Part that ties two side sensors together in a small robot and keeps the battery between them from jumping up.

- Datum: midway between two M3 threads at y ±38.5 in the sensors' tops; x forward, heights from those tops. Threads are 5 mm deep.
- The sensor tops span x -30.5 to 3.5 and |y| 27.8 to 47.8.
- Battery: x -33.5 to -19, y ±23.5, top face 1.6 mm below the datum height. A soft pad goes between, centred at x -24.5 and 38 mm long in y.
- A knock can drive the battery up with 9 N.
- Cables rise through x -18.5 to -7.5, |y| up to 25. Where they cross the part's edges, cloth tape 0.2 mm thick is wound round it against chafing.
- Hexagonal posts, a flat turned this way, stand from x 3.75 forward, |y| 34 to 40.
- A circuit board lies 8 mm above. Indoors, 500 a year.

The battery pushes up well behind the two threads, so this is a cantilever in a flat space. I cut it by laser from 1 mm stainless 304. It is nearly three times as stiff as aluminium of the same thickness, and it needs no paint.

A slot of 13.5 x 52 mm lets the cables up. Behind it a strip 7.5 mm wide holds the battery down; 9 N bends it to about 60 MPa. Two lugs, 6.6 mm wide, reach forward to the threads. At the edge of the screw heads the moment is 9 N x 21.6 mm, shared by both lugs, which gives about 90 MPa, under half of the yield strength. The lugs end 3.3 mm past the threads and so clear the posts by 0.4 mm. The cables pass one opening, so the plate can be lowered over them before they are connected.

CAD program (build123d, mm):

```python
"""Sensor plate. The brief's datum lies at x = 48, y = 0, z = 0 here; the underside rests on the sensors' tops at z = 0."""

from build123d import *

M3_CLEAR = 3.4
DECK_X = 17.5
PLATE_T, PLATE_XS, PLATE_Y, PLATE_R = 1, (20.5, 45), 44, 1  # its rear strip holds the battery down
PLATE_LUG_R = 3.3
PLATE_SLOT_XS, PLATE_SLOT_Y, PLATE_SLOT_R = (28, 41.5), 26, 3  # way up for the sensor and supply leads
SENSOR_L = 34
SENSOR_NUT = (13.5, 9.3)
SIDE_SENSOR_X, SIDE_SENSOR_Y = DECK_X + SENSOR_L / 2, 47.8
SIDES = (-1, 1)  # right, left
PLATE_SCREWS = [(SIDE_SENSOR_X + SENSOR_NUT[0], side * (SIDE_SENSOR_Y - SENSOR_NUT[1])) for side in SIDES]
PLATE_LUG_X, PLATE_LUG_Y = PLATE_SCREWS[1]
PLATE_HALF = [
    (PLATE_XS[0], -PLATE_Y, PLATE_R), (PLATE_XS[1], -PLATE_Y, PLATE_R), (PLATE_XS[1], -PLATE_LUG_Y - PLATE_LUG_R, PLATE_R),
    (PLATE_LUG_X + PLATE_LUG_R, -PLATE_LUG_Y - PLATE_LUG_R, 3), (PLATE_LUG_X + PLATE_LUG_R, -PLATE_LUG_Y + PLATE_LUG_R, 3), (PLATE_XS[1], -PLATE_LUG_Y + PLATE_LUG_R, PLATE_R),
]


def both_halves(half):
    return half + [(x, -y, r) for x, y, r in half[::-1]]


def outline(corners):
    """A polygon with a radius at each corner."""
    with BuildSketch(mode=Mode.PRIVATE) as sketch:
        Polygon(*[(x, y) for x, y, _ in corners], align=None)
        for x, y, r in corners:
            if r:
                fillet(sketch.vertices().sort_by_distance((x, y, 0))[0], r)
    return sketch.sketch


with BuildPart() as plate:
    extrude(outline(both_halves(PLATE_HALF)), PLATE_T)
    with BuildSketch():
        with Locations((sum(PLATE_SLOT_XS) / 2, 0)):
            RectangleRounded(PLATE_SLOT_XS[1] - PLATE_SLOT_XS[0], 2 * PLATE_SLOT_Y, PLATE_SLOT_R)
    extrude(amount=PLATE_T, mode=Mode.SUBTRACT)
    with Locations(*PLATE_SCREWS):
        Hole(M3_CLEAR / 2)

result = plate.part
```
